Two people sit one behind the other in an airship's open steel frame. This part closes the frame under their feet.

- Lies on seven steel cross bars, 25 mm wide. From the datum, the pedals' cross tube, their centres are at 220, 485, 655, 920, 1,120, 1,760 and 1,960 mm.
- Room: 650 mm between the frame's sides; nothing behind 2,090 mm.
- Two seats are bolted through it into the bars at 920 and 1,120 and at 1,760 and 1,960 mm, 170 mm to each side of the middle. The control stick's foot is bolted at 485 and 655 mm, 60 mm to each side. All bolts are M6.
- Seat and stick loads go straight into the bars. The part itself bears resting heels: 300 N a person, the pilot's between the first two bars, the passenger's between 920 and 1,120 mm. People step on the bars.
- As light as possible; weatherproof. One is needed.

The bars do the heavy work, so the floor is only a skin, and every tenth of a millimetre costs 0.3 kg. I take 1.2 mm sheet of 5052-H32, which resists weather without paint. The whole floor weighs 3.7 kg.

The pilot's heels rest where the bars are 265 mm apart: 300 N × 265 / 4 = 20 N·m. Spread over the sheet's width, that is about 130 MPa, against a yield of some 190. The stress peaks under each heel, though, and the sheet may sag by up to 18 mm, so I'd load a piece of it first. Between 1,120 and 1,760 mm the sheet spans 640 mm, and a person standing there would bend it for good. I accept that rather than thicken all of it.

It is 640 mm wide, which leaves 5 mm on each side for a frame that welding has pulled a little. It begins level with the first bar's front edge and ends at 2,000 mm. The laser cuts the outline and twelve holes of 6.6 mm for the seats' and stick's own bolts. As drawn, these leave the front edge loose: it lies some 280 mm ahead of the nearest bolts, under the rudder pedals, where thin sheet can rattle and lift. Before the floor is made, it must get two more 6.6 mm holes at 220 mm, 170 mm to each side, for M6 bolts into the first bar, which is drilled there like the seats' bars.

CAD program (CadQuery, mm):

```python
"""Cockpit floor."""

import cadquery as cq

CAGE = ("box", 25, 25, 1.2)
CAGE_X = 337.5
FLOOR_SHEET = 1.2
FLOOR_FRONT = 220
FLOOR_BACK = 2000
STICK_Y = 570
STICK_BOLT = (60, 85)
SEATS, SEAT_BOLTS = (920, 1760), [(x, y) for x in (-170, 170) for y in (0, 200)]

CAGE_HALF = CAGE[1] / 2
CAGE_INSIDE = CAGE_X - CAGE_HALF
STICK_BOLTS = [(s * STICK_BOLT[0], t * STICK_BOLT[1]) for s in (-1, 1) for t in (-1, 1)]


def make_cockpit_floor():
    holes = [(x, STICK_Y + y) for x, y in STICK_BOLTS] + [(x, at + y) for at in SEATS for x, y in SEAT_BOLTS]
    front = FLOOR_FRONT - CAGE_HALF
    return (
        cq.Workplane("XY", origin=(0, front, 0))
        .box(2 * (CAGE_INSIDE - 5), FLOOR_BACK - front, FLOOR_SHEET, centered=(True, False, False))
        .edges("|Z")
        .fillet(10)
        .faces(">Z")
        .workplane(origin=(0, 0, 0))
        .pushPoints(holes)
        .hole(6.6)
    )


result = make_cockpit_floor()
```
